For a radial drilling machine, 40 a year, we need the spindle that holds Morse 4 tools and turns them with 265 N m, at peaks 400, and up to 11 kN of thrust, at 60 to 1,740 rpm, with coolant at its nose. Heights count from the nose's face: a seal of 60 mm bore runs at 28 to 36 mm, three thrust bearings of 40 mm bore sit at 40 to 85 mm with a 40 mm seal at 89 to 96 mm, and a taper roller bearing of 35 mm bore at 340 to 354 mm is set by a lock nut M35 x 1.5, 18 mm high. The tool is driven out through housing slots at 97 to 139 mm, and the torque comes from a sleeve with a 6 x 26 x 32 mm spline, fixed at 400 to 470 mm, through which the spindle slides down by 200 mm under a cover at 665 mm.

Socket, bearing seats and sliding spline must share one axis, so the spindle is one piece, turned from 42CrMo4. Nitriding hardens taper and spline with little distortion in a shaft 660 mm long. Then the seats and the taper are ground.

The spline runs up to the top end. With the spindle right down, 57 mm of full spline are still in the sleeve. Its 24.5 mm core, the smallest round section, carries 16 x 400,000 / (π x 24.5³) = 139 MPa at the peak torque.

A 48 mm shoulder passes the thrust into the lower bearings: 11,000 N on 553 mm² is 20 MPa. A circlip holds these bearings on from above. The step under the upper bearing lies 5 mm short of it, so the lock nut can push that bearing down and set the play.

The socket is 107 mm deep and leaves over 5 mm of wall inside the lower bearings. The 12.2 mm drift slot starts at 98 mm, so the tool's tang stands in it.

The part in FreeCAD (millimetres):

```python
"""Spindle. Three 7008 in tandem take the thrust; the lock nut sets the 32907 against them.
z counts from the machine's floor, with the spindle up: the nose's face lies at z = 1440."""

import math
import FreeCAD as App
import Part
from FreeCAD import Vector

BEARING = {"6005": (25, 47, 12), "6009": (45, 75, 16), "7202": (15, 35, 11), "6204": (20, 47, 14), "6205": (25, 52, 15),
           "7008": (40, 68, 15), "32006": (30, 55, 17), "32009": (45, 75, 20), "32907": (35, 55, 14)}
K5 = 0.01
CIRCLIP = {25: (23.9, 1.3, 1.2), 30: (28.6, 1.6, 1.5), 40: (37.5, 1.85, 1.75), 45: (42.5, 1.85, 1.75), 50: (47, 2.15, 2)}  # DIN 471 by shaft: groove's diameter and width, thickness
FINE = 1.5  # pitch of the lock nut's thread
NOSE_Z = 1440
MT4_D, MT4_TAPER, MT4_DEEP, DRIFT_W, DRIFT_Z = 31.267, 1 / 19.254, 107, 12.2, (1538, 1578)  # Morse 4 socket, DIN 228
NOSE_D, SPINDLE_TOP = 60, 2100
SPLINE = (26, 32, 6)
SHAFT_SPLINE = (24.5, 31.9, 5.9)
SPLINE_FROM = 1825
QUILL_Z = (1480, 1935)
TOP_BEARING_Z = 1780
SPINDLE_NUT = (35, 52, 18)


def about(width, middle=0):
    return middle - width / 2, middle + width / 2


def inset(span, by):
    return span[0] + by, span[1] - by


def extent(span):
    return span[1] - span[0]


def boss(d, zs):
    """A cylinder along z."""
    return Part.makeCylinder(d / 2, extent(zs), Vector(0, 0, zs[0]))


def turned(*profile):
    """A closed profile of (diameter, z), revolved about z."""
    points = [Vector(d / 2, 0, z) for d, z in profile]
    section = Part.Face(Part.makePolygon(points + points[:1]))
    return section.revolve(Vector(0, 0, 0), Vector(0, 0, 1), 360)


def stepped(start, *steps, lead=0.5):
    """A shaft from z = start through steps of (diameter, to z), with a lead-in at both ends."""
    profile, z = [], start
    for d, to in steps:
        profile += [(d, z), (d, to)]
        z = to
    first, last = steps[0][0], steps[-1][0]
    return turned((first - 2 * lead, start), (first, start + lead), *profile[1:-1], (last, z - lead), (last - 2 * lead, z), (0, z), (0, start))


def groove(ds, zs):
    """A turned groove or recess between two diameters."""
    return turned((ds[0], zs[0]), (ds[1], zs[0]), (ds[1], zs[1]), (ds[0], zs[1]))


def circlip_groove(d, z, way=1):
    """The groove for a circlip that bears on a face at z and lies above it, or below."""
    root, wide, _ = CIRCLIP[d]
    return groove((root, d + 1), (z, z + way * wide))


def thread_relief(d, pitch, z, way):
    """The groove in which an outside thread ends; it starts at z and lies above it, or below."""
    return groove((math.floor(2 * d - 3 * pitch) / 2, d + 0.5), (z, z + way * math.ceil(2 * pitch)))


def slot_across(ends, width, span):
    """A round-ended slot along z between two centres, cut along y."""
    r, y = width / 2, span[0]
    low, high = ends
    a, b = Vector(-r, y, low), Vector(r, y, low)
    c, d = Vector(r, y, high), Vector(-r, y, high)
    slot = Part.Wire([
        Part.Arc(a, Vector(0, y, low - r), b).toShape(),
        Part.LineSegment(b, c).toShape(),
        Part.Arc(c, Vector(0, y, high + r), d).toShape(),
        Part.LineSegment(d, a).toShape(),
    ])
    return Part.Face(slot).extrude(Vector(0, extent(span), 0))


def spline_gaps(sizes, zs):
    """The spaces between the six teeth of a spline."""
    minor, major, width = sizes
    gaps = boss(major + 1, zs).cut(boss(minor, zs))
    for angle in (0, 120, 240):
        teeth = Part.makeBox(major + 2, width, extent(zs), Vector(-(major + 2) / 2, -width / 2, zs[0]))
        gaps = gaps.cut(teeth.rotated(Vector(0, 0, 0), Vector(0, 0, 1), angle))
    return gaps


NOSE_SEAT_Z, TOP_SEAT_Z = (QUILL_Z[0], QUILL_Z[0] + 3 * BEARING["7008"][2]), (TOP_BEARING_Z, TOP_BEARING_Z + BEARING["32907"][2])
DRIFT_ENDS = inset(DRIFT_Z, DRIFT_W / 2)
SPINDLE_THREAD_Z = (TOP_SEAT_Z[1] - 1, TOP_SEAT_Z[1] + SPINDLE_NUT[2] + 2)

top_d = BEARING["32907"][0]
# shaft seat 7008 with the seal's land, shaft seat 32907, then M35 x 1.5; the spline runs out in the full shaft
spindle = stepped(NOSE_Z, (NOSE_D, QUILL_Z[0] - 2), (48, QUILL_Z[0]), (40 + K5, DRIFT_Z[0] - 1), (39.5, TOP_BEARING_Z - 5),
                  (top_d + K5, SPINDLE_THREAD_Z[0]), (top_d, SPINDLE_THREAD_Z[1]))
spindle = spindle.cut(thread_relief(top_d, FINE, SPINDLE_THREAD_Z[0], -1))
spindle = spindle.cut(circlip_groove(40, NOSE_SEAT_Z[1]))
spindle = spindle.fuse(boss(SHAFT_SPLINE[1], (SPINDLE_THREAD_Z[1], SPINDLE_TOP)))
spindle = spindle.cut(spline_gaps(SHAFT_SPLINE, (SPLINE_FROM, SPINDLE_TOP)))

# the chamfer's seam is turned into a gap, so each tooth keeps one conical face
chamfer = turned((SPLINE[0] + 1, SPINDLE_TOP), (SPLINE[1] + 1, SPINDLE_TOP), (SPLINE[1] + 1, SPINDLE_TOP - 3))
spindle = spindle.cut(chamfer.rotated(Vector(0, 0, 0), Vector(0, 0, 1), 30))

spindle = spindle.cut(Part.makeCone(MT4_D / 2, (MT4_D - MT4_DEEP * MT4_TAPER) / 2, MT4_DEEP, Vector(0, 0, NOSE_Z)))
spindle = spindle.cut(slot_across(DRIFT_ENDS, DRIFT_W, about(NOSE_D)))

result = spindle
Part.show(result)
```
